This part holds the front end of an underwater vehicle's electronics housing between a cross bar below and a deck above. Take the housing's axis as datum. Its flange, of anodised aluminium, is 110 mm across, with four M3 threads on a 102 mm circle at 45° and a central boss of 93.7 mm that stands 3.5 mm proud; a dome ring of 98 mm, with 7 mm notches for the heads of the flange's screws, sits on that boss and mustn't be propped up. Bar and deck end flush with the flange's face and have M4 threads at ±26.5 mm across, 90 mm below and 99 mm above the axis. Foam begins 104 mm above the axis. When the vehicle is jerked out of the sea by its tether, this end takes about 30 N. Thirty a year, in salt water.

All the fixing faces lie in one plane, so a flat plate does the job and needs no bend. I laser-cut it from 3.04 mm stainless 316, which stands salt water bare if it is rinsed after each dive. Wet with salt water, it would corrode the aluminium flange wherever the anodising is scratched, so jointing compound goes between the two and on the flange's screws. The sheet is thinner than the 3.5 mm boss, so the dome ring seats on the boss with 0.46 mm to spare over the bracket.

A ring of 111 mm outside and 94 mm inside slips over the boss and is centred by it. Its band is 8.5 mm wide, which leaves 2.3 mm of metal inside each 3.4 mm screw hole and 2.8 mm outside.

Four legs, 14 mm wide, run straight to the M4 threads. Fillets of 6 mm join them to the ring. The upper legs end 103.8 mm above the axis, just under the foam. At 30 N in the plane of the sheet, the room round the screws sets the widths, not the load.

CAD program (build123d, mm):

```python
"""Hull bracket, drawn flat: z is the housing's axis, from the flange's face outward, and y points up.
DECK_Z, DECK_TOP, BAR_Z and HULL_Z are heights above the vehicle's foot."""

from math import cos, hypot, radians, sin
from build123d import *

def ring_of(pitch_d, count, start=0):
    return [(pitch_d / 2 * cos(radians(start + 360 * k / count)), pitch_d / 2 * sin(radians(start + 360 * k / count))) for k in range(count)]


CLEAR = {2: 2.4, 2.5: 2.9, 3: 3.4, 4: 4.5, 5: 5.5}
PLATE = 10
DECK_Z = 240
DECK_TOP = DECK_Z + PLATE / 2
BAR_Z = 51
HULL_Z = 141
SHEET = 3.04
BRACKET_D, BRACKET_BORE, LEG_X, LEG_W, LEG_FILLET = 111, 94, 26.5, 14, 6
FLANGE_HOLES = ring_of(102, 4, 45)
BOW_LEGS, STERN_LEGS = (LEG_X, -LEG_X), (0, -LEG_X)
BOW_LEG_HOLES, STERN_LEG_HOLES = [[(i * LEG_X, BAR_Z - HULL_Z) for i in (1, -1)] + [(x, DECK_Z - HULL_Z) for x in legs] for legs in (BOW_LEGS, STERN_LEGS)]
upper_legs = BOW_LEGS
holes = [(3, FLANGE_HOLES), (4, BOW_LEG_HOLES)]
blend = LEG_FILLET
opening = None

low, high = BAR_Z - HULL_Z - LEG_W / 2, DECK_TOP - HULL_Z - 0.2
with BuildPart() as bracket:
    with BuildSketch() as flat:
        with Locations(*[(i * LEG_X, 0) for i in (1, -1)]):
            Rectangle(LEG_W, -low, align=(Align.CENTER, Align.MAX))
        with Locations(*[(x, 0) for x in upper_legs]):
            Rectangle(LEG_W, high, align=(Align.CENTER, Align.MIN))
        fillet(flat.vertices().group_by(Axis.Y)[0], LEG_W / 2 - 1)
        fillet(flat.vertices().group_by(Axis.Y)[-1], 3)
        Circle(BRACKET_D / 2)
        fillet([v for v in flat.vertices() if abs(hypot(v.X, v.Y) - BRACKET_D / 2) < 0.01 and abs(v.X) < LEG_X + LEG_W], blend)
        Circle(BRACKET_BORE / 2, mode=Mode.SUBTRACT)
        if opening:
            with Locations(opening):
                Rectangle(BRACKET_D, BRACKET_D, align=(Align.MIN, Align.MIN), mode=Mode.SUBTRACT)
        for d, places in holes:
            with Locations(*places):
                Circle(CLEAR[d] / 2, mode=Mode.SUBTRACT)
    extrude(amount=SHEET)

result = bracket.part
```
